- Keeps two insulating plates apart inside an oil-filled transformer, so that the current transformers' rings between them aren't crushed.
- One sits on each of four upright M10 steel rods; nuts on the rods clamp the whole stack.
- The wound rings are 34 mm thick. Each plate has seats 3 mm deep for them.
- A ring's edge comes within 25 mm of the rod's axis.
- The rods are earthed; taped windings at line voltage pass 66 mm from their axes.
- Oil up to 75 °C, and vacuum drying before filling.
- Needed: 1,200 a year.

The length is what matters. A ring of 34 mm less two seats of 3 mm leaves 28 mm between the plates. I make the spacer 28.4 mm, so the nuts' force goes down the tube and the rings keep 0.4 mm of play.

Steel would carry the force too, but it would bring earthed metal nearer to the windings than the rod does. Phenolic laminate tube stands hot oil and adds no metal. With 20 mm outside and an 11 mm bore it has 219 mm² of section, so each kilonewton from the nuts is only 4.6 MPa. It also stays well clear of the ring's edge.

It is sawn from stock tube; square ends are all it needs.

The part in OpenSCAD (millimetres):

```openscad
// Short spacer.

$fn = 96;

ct_h = 30;
ct_wire = 2;
seat_depth = 3;
spacer_d = 20;
short_spacer = ct_h + 2 * ct_wire - 2 * seat_depth + 0.4;  // the spacers take the nuts' force off the rings
d = spacer_d;
bore = 11;
length = short_spacer;

linear_extrude(length)
    difference() {
        circle(d = d);
        circle(d = bore);
    }
```
